Design the upper half of a hand-held control for a patient lying down. Datum is the middle of the seam, x pointing away from the cord.

The lower half has a round-ended outline, 94 x 44 mm, and a lip 1.5 mm high and 1.1 mm thick, set 1.3 mm in from the edge. A 1.6 mm circuit board lies on the seam plane and is to be clamped between the halves at x -22 and 19.5.

Two 7 mm key caps stand at x 8 and 31, their tops 11.5 mm above the seam. Each has a 10 mm flange, its top at 7.0 mm, that must not escape. A blanket or book lying on top must press neither key.

A stop bar, 30 x 10 mm with round ends, slides through the +y flank, the left one looking along x, at x -5, centred on the seam. The cord's grommet has a 5 mm neck at the end. A 0.5 mm printed film covers the top. Expect drops; stay within 13 mm above the seam. 2,000 a year.

The half has a lip seat, bosses, guard rims and openings in one thin shell, which suits an ABS moulding. It parts at the seam. The walls are 2.4 mm with 2 degrees of draft, and the outer edge is rounded 4 mm for the hand.

Round each key a 9.6 mm rim rises level with the cap's top at 11.5 mm, so a flat object rests on the rims. The 7.6 mm holes pass the caps but not their 10 mm flanges, which have 0.6 mm above them.

Two 4.8 mm bosses come down onto the board, with 1.75 mm pilots for tapping screws from below; the same screws close the case and clamp the board. Their roots are rounded 0.8 mm.

The stop bar's window and the cord's notch are each cut half into this part. Open at the seam, they need no slide in the mould. The window is 0.3 mm larger than the bar all round. A 0.5 mm recess sets the film flush, so its edge isn't picked at.

The model, in CadQuery:

```python
"""Switch top."""

import cadquery as cq

DRAFT = 1
PCB_T = 1.6
HAND_L, HAND_W, HAND_H, HAND_EDGE, HAND_WALL, HAND_DRAFT = 94, 44, 19, 4, 2.4, 2
HAND_SPLIT = HAND_H / 2
LIP_T, LIP_H, LIP_PLAY, ROOT_R = 1.1, 1.5, 0.1, 0.8
OVERLAY_T, OVERLAY_RIM, OVERLAY_PLAY = 0.5, 5, 0.2
BUTTONS = (8, 31)
BUTTON_HOLE = 7.6
GUARD_D, GUARD_H = 9.6, 2  # a rim round each cap and level with it, so that a flat weight presses no key
BUTTON_FLANGE = 10
BUTTON_RECESS = 0.5
HAND_BOSSES = (-22, 19.5)
TOP_BOSS = 4.8
BOSS_PILOT = 1.75
STOP_BAR_X, STOP_BAR_L, STOP_BAR_H, STOP_BAR_PROUD, STOP_BAR_PLAY = -5, 30, 10, 5, 0.3  # the red stop bar in the +y flank, under the fingers that hold the switch
STOP_BAR_DEPTH = 9
STOP_BAR_Y = HAND_W / 2 + STOP_BAR_PROUD - STOP_BAR_DEPTH  # its back
RELIEF_NECK = 5


def half_shell(inset):
    """The top half's outside (inset 0) or its room."""
    return (
        cq.Workplane("XY")
        .slot2D(HAND_L - 2 * inset, HAND_W - 2 * inset)
        .extrude(HAND_SPLIT - inset, taper=HAND_DRAFT)
        .faces(">Z")
        .edges()
        .fillet(HAND_EDGE - inset)
    )


def hand_lip(play):
    inset = HAND_WALL - LIP_T - play
    return cq.Workplane("XY").slot2D(HAND_L - 2 * inset, HAND_W - 2 * inset).extrude(LIP_H + play)


def cord_notch():
    return (
        cq.Workplane("YZ", origin=(HAND_WALL / 2 - HAND_L / 2, 0, 0))
        .circle(RELIEF_NECK / 2)
        .extrude(HAND_WALL, both=True)
    )


def stop_window():
    return (
        cq.Workplane("XZ", origin=(STOP_BAR_X, STOP_BAR_Y, 0))
        .slot2D(STOP_BAR_L + 2 * STOP_BAR_PLAY, STOP_BAR_H + 2 * STOP_BAR_PLAY)
        .extrude(-STOP_BAR_DEPTH)
    )


def boss_roots(z):
    return cq.selectors.BoxSelector(
        (-HAND_L / 2, -TOP_BOSS, z - 0.1), (HAND_L / 2, TOP_BOSS, z + 0.1), boundingbox=True
    )


def overlay_outline(play):
    return cq.Workplane("XY", origin=(0, 0, HAND_SPLIT)).slot2D(
        HAND_L - 2 * (OVERLAY_RIM - play), HAND_W - 2 * (OVERLAY_RIM - play)
    )


def cylinders(xs, d, z, h):
    """Upright cylinders on the x axis, from z up."""
    return cq.Workplane("XY", origin=(0, 0, z)).pushPoints([(x, 0) for x in xs]).circle(d / 2).extrude(h)


bosses = (
    cq.Workplane("XY", origin=(0, 0, PCB_T))
    .pushPoints([(x, 0) for x in HAND_BOSSES])
    .circle(TOP_BOSS / 2)
    .extrude(HAND_SPLIT - PCB_T - 1, taper=-DRAFT)
)

top = (
    half_shell(0)
    .cut(half_shell(HAND_WALL))
    .cut(hand_lip(LIP_PLAY))
    .union(bosses)
    .edges(boss_roots(HAND_SPLIT - HAND_WALL))
    .fillet(ROOT_R)
    .cut(cylinders(HAND_BOSSES, BOSS_PILOT, 0, HAND_SPLIT - 2))
    .cut(overlay_outline(OVERLAY_PLAY).extrude(-OVERLAY_T))
    .union(cylinders(BUTTONS, GUARD_D, HAND_SPLIT - OVERLAY_T, GUARD_H + OVERLAY_T))
    .cut(cylinders(BUTTONS, BUTTON_HOLE, 0, HAND_H))
    .cut(cylinders(BUTTONS, BUTTON_FLANGE + 2, 0, HAND_SPLIT - HAND_WALL + BUTTON_RECESS))
    .cut(cord_notch())
    .cut(stop_window())
)

result = top
```
